We need a part that seats a 120 mm tapered roller bearing in the larger side bore of an aluminium pump crankcase. The bore is large so that the crankshaft can pass through it.

Measure from the floor of the recess round that bore, outward positive. The case bore is 152 mm, with a 0.8 mm chamfer at its mouth, and runs inward 51 mm, but only 43 mm on the side that the load presses. The recess is 200 mm across and 10 mm deep. The bearing's outer ring lies between −36.5 and −11.5 mm. A cover closes the outside: its flat face sits at +10.5 mm, and its 120 mm spigot, with an O-ring, reaches in to set the bearing's end play. Four M10 screws at ±65, ±65 mm from the axis pass through the cover into the case.

Peak radial load is 26 kN, with splashed oil inside. Oil must not escape round the outside. We need 600 a year.

The bearing load has to spread into soft aluminium, so the housing is a thick steel sleeve, turned from C45. Its 47 mm spigot has a 16 mm wall and presses on the case at about 4.5 MPa, allowing for the groove, the case's chamfer and the shorter bore on the loaded side. It is 0.05 mm under the 152 mm bore. Spigot and 120 mm bearing bore are cut in one chucking, which keeps them concentric.

The flange is 10.5 mm thick in a 10 mm recess. It stands 0.5 mm proud, so the cover clamps the housing and not the case.

A 3 mm O-ring in a 2.5 mm deep groove seals the outside with 17% squeeze. Chamfers of 1.5 mm lead the spigot into the case and the cover's O-ring into the bore.

The four 11 mm holes leave only 2.1 mm to the flange's rim. I accept that because the flange is only clamped there.

The model, in CadQuery:

```python
"""Bearing housing."""

import cadquery as cq

PLAY = 0.05  # off the diameter of what slips into a bore
BIG_CORD = 3
GLAND = {BIG_CORD: (2.5, 4.15)}  # depth and width of the O-ring grooves
CLEAR = {10: 11}
SIDE_BORE, RECESS_D, RECESS_Y = 152, 200, 175
COVER_SCREWS = [(65, 65), (-65, 65), (-65, -65), (65, -65)]
BEARING_D = 120
HOUSING_Y, HOUSING_T = 128, 10.5
HOUSING_RING_Z = -10


def gland(d, z, cord):
    """An O-ring's groove about z, on a spigot that enters the bore d."""
    depth, width = GLAND[cord]
    return (
        cq.Workplane("XY", origin=(0, 0, z))
        .circle((d + 1) / 2)
        .circle(d / 2 - depth)
        .extrude(width / 2, both=True)
    )


housing = (
    cq.Workplane("XY")
    .circle((SIDE_BORE - PLAY) / 2)
    .extrude(HOUSING_Y - RECESS_Y)
    .union(cq.Workplane("XY").circle((RECESS_D - 1) / 2).extrude(HOUSING_T))
    .faces(">Z")
    .workplane(origin=(0, 0, 0))
    .hole(BEARING_D)
)
housing = housing.faces("<Z").edges(cq.selectors.RadiusNthSelector(-1)).chamfer(1.5)
housing = housing.faces(">Z").edges(cq.selectors.RadiusNthSelector(0)).chamfer(1.5)
housing = (
    housing.cut(gland(SIDE_BORE, HOUSING_RING_Z, BIG_CORD))
    .faces(">Z")
    .workplane(origin=(0, 0, 0))
    .pushPoints(COVER_SCREWS)
    .hole(CLEAR[10], HOUSING_T)
)

result = housing
```
